One shaft carries the rotor and propeller of a quadcopter motor at up to 14,221 rpm, with 40 N of upward pull; 40,000 a year are wanted. All heights are from the arm under the motor. Two bearings of 6 mm bore, their inner rings 8 mm across, lie between 1.5 and 22.5 mm, and the rotor must draw out of them by hand. The rotor's cap has a 6 mm bore from 25 to 29.7 mm and must turn with the shaft. On it sits a propeller with a 5 mm bore and a hub 8.5 mm high, then an M5 locknut 7.1 mm high. At the lower end an M3 screw holds a 9 mm washer at 0.7 mm, which preloads the lower bearing through an O-ring.

The diameters step both ways from a collar, and at 40,000 a year heading them from wire wastes less than turning them from bar. I choose 420 stainless because it can be headed soft and then hardened.

The 7.8 mm collar fills the space from 22.5 to 25 mm. It rests on the upper bearing's inner ring and backs the cap, so the propeller nut clamps hub and cap against it.

The journal is ground to 5.99 mm, which slides through the bearings. The cap seat is 6.03 mm, a press fit. Both are ground in one holding, so they run true together.

Just inside the cap's top a short cone, left by the die, leads down to the 5 mm spindle with its rolled thread. The spindle ends at 46 mm, 0.7 mm above the nut, so the locking insert is fully engaged. The lower end is tapped M3, 7 mm deep.

The part in FreeCAD (millimetres):

```python
"""Motor shaft."""

import FreeCAD as App
import Part
from FreeCAD import Vector

M3_CORE = 2.5
TAP_ROOM = 1.5
TUBE_TOP = 22.5
BEARING_BORE = 6
JOURNAL_D = BEARING_BORE - 0.01
CAP_FLOOR = 25
SEAT_Z = 29.7
SHAFT_Z = 0.7
SHAFT_TOP = 46
COLLAR_D = 7.8
CAP_SEAT_D = 6.03
PROP_SHAFT_D = 5
SHAFT_STEP = SEAT_Z - 0.3
SHAFT_TAP = 7
LEAD_IN = 0.3
SHAFT_CONE, TIP_CHAMFER = 1, 0.6  # the step down to the propeller's spindle is the heading die's cone


def section(points):
    """Half the section of a round piece, from points (radius, z)."""
    return Part.Face(Part.makePolygon([Vector(r, 0, z) for r, z in points + points[:1]]))


journal, seat, screw, step = JOURNAL_D / 2, CAP_SEAT_D / 2, PROP_SHAFT_D / 2, SHAFT_STEP
shaft = section([(0, SHAFT_Z), (journal - LEAD_IN, SHAFT_Z), (journal, SHAFT_Z + LEAD_IN), (journal, TUBE_TOP), (COLLAR_D / 2, TUBE_TOP), (COLLAR_D / 2, CAP_FLOOR), (seat, CAP_FLOOR),
                 (seat, step - SHAFT_CONE), (screw, step), (screw, SHAFT_TOP - TIP_CHAMFER), (screw - TIP_CHAMFER, SHAFT_TOP), (0, SHAFT_TOP)]).revolve(Vector(0, 0, 0), Vector(0, 0, 1), 360)
shaft = shaft.cut(Part.makeCylinder(3 / 2, SHAFT_TAP, Vector(0, 0, SHAFT_Z)))  # M3
shaft = shaft.cut(Part.makeCylinder(M3_CORE / 2, SHAFT_TAP + TAP_ROOM, Vector(0, 0, SHAFT_Z)))

result = shaft.removeSplitter()
Part.show(result)
```
